Three vacuum hoses and a sensor lead cross the front of a wafer indexer, just where its cams swing past. They need a fixed support that keeps them out of the cams.

Datum: the cams' vertical axis and the base's top face; x to the right, y to the rear, z up.

- Base: 15 mm thick, front face at y −96, with M3 threads at x −13.5 and 13, z −7.5.
- Lead clip: fixed by an M3 screw at x −15, y −85.5.
- Hose clip: fixed by an M3 screw at x 12, y −87.5.
- Both clips sit at z 37. Their screws reach 4 mm below that.
- Cams: they sweep a circle of radius 89.5 up to z 26, and nothing may touch them.
- Load: light hoses and a lead at rest.
- Clean, falling air at 20 to 25 °C; no shed particles.
- Yearly need: 60.

Both clips sit above the cams' circle, while the only fixing is on the base's front face. The bracket therefore goes up outside the cams and turns in over them. It is an angle of 2 mm 5052 sheet, 40.5 mm wide, laser-cut, bent once and anodised.

The upright lies on the base's face, 96 − 89.5 = 6.5 mm outside the cams. The shelf's top is at z 37 and its underside at 35. The clip screws end at z 33, so 7 mm remain above the cams.

Two slots in the upright allow 2.5 mm of height setting. Even with the bracket at its lowest, the screws stay more than 4 mm clear.

The shelf has two 4.2 mm holes for M3 clinch nuts, pressed in from below. A thread cut in the sheet itself would have only 2 / 0.5 = 4 pitches, and loose nuts would have to be held just above the cams.

The model, in OpenSCAD:

```openscad
// Cable bracket. The origin is in the base's top face, 100 mm to the right of the cams' axis:
// x here is the brief's x less 100.

$fn = 96;
eps = 0.01;

CLEARANCE = 3.4;  // for M3
CLINCH_NUT = 4.2;  // shank
BASE_THICK = 15;
BASE_FRONT = -96;
BRACKET_THICK = 2;
SETTING = 2.5;  // how far a bracket slides in its slots
CABLE_BRACKET_X = [-120.5, -80];
CABLE_BRACKET_TOP = 37;
CABLE_BRACKET_BACK = -76;
CABLE_BEND = [BASE_FRONT - BRACKET_THICK / 2, CABLE_BRACKET_TOP - BRACKET_THICK / 2];
CABLE_BRACKET_SCREWS = [for (x = [-113.5, -87]) [x, BASE_FRONT - BRACKET_THICK, -BASE_THICK / 2]];
CLIPS = [[-115, -85.5], [-88, -87.5]];  // lead, hoses
CLIP_NUTS = [for (seat = CLIPS) [seat[0], seat[1], CABLE_BRACKET_TOP - BRACKET_THICK]];  // clinched under the cable bracket

function arc(centre, r, from, to, steps = $fn / 4) =
    [for (i = [0 : steps]) let (a = from + (to - from) * i / steps) centre + r * [cos(a), sin(a)]];

// The section of the bent sheet in (y, z); the inside radius is one thickness.
module folded(thick) {
    centre = CABLE_BEND + 1.5 * thick * [1, -1];
    polygon(concat(
        [[CABLE_BEND[0] - thick / 2, -BASE_THICK]],
        arc(centre, 2 * thick, 180, 90),
        [[CABLE_BRACKET_BACK, CABLE_BEND[1] + thick / 2],
         [CABLE_BRACKET_BACK, CABLE_BEND[1] - thick / 2]],
        arc(centre, thick, 90, 180),
        [[CABLE_BEND[0] + thick / 2, -BASE_THICK]]
    ));
}

// Clearance holes that are drawn out upwards, for setting.
module slots(seats, d, long, depth) {
    for (seat = seats)
        hull()
            for (z = [0, long])
                translate(seat + [0, -eps, z])
                    rotate([-90, 0, 0])
                        cylinder(d = d, h = depth + 2 * eps);
}

module drill(starts, d, depth) {
    for (start = starts)
        translate(start - [0, 0, eps])
            cylinder(d = d, h = depth + 2 * eps);
}

difference() {
    translate([CABLE_BRACKET_X[0], 0, 0])
        rotate([90, 0, 90])
            linear_extrude(CABLE_BRACKET_X[1] - CABLE_BRACKET_X[0])
                folded(BRACKET_THICK);
    slots(CABLE_BRACKET_SCREWS, CLEARANCE, SETTING, BRACKET_THICK);
    drill(CLIP_NUTS, CLINCH_NUT, BRACKET_THICK);
}
```
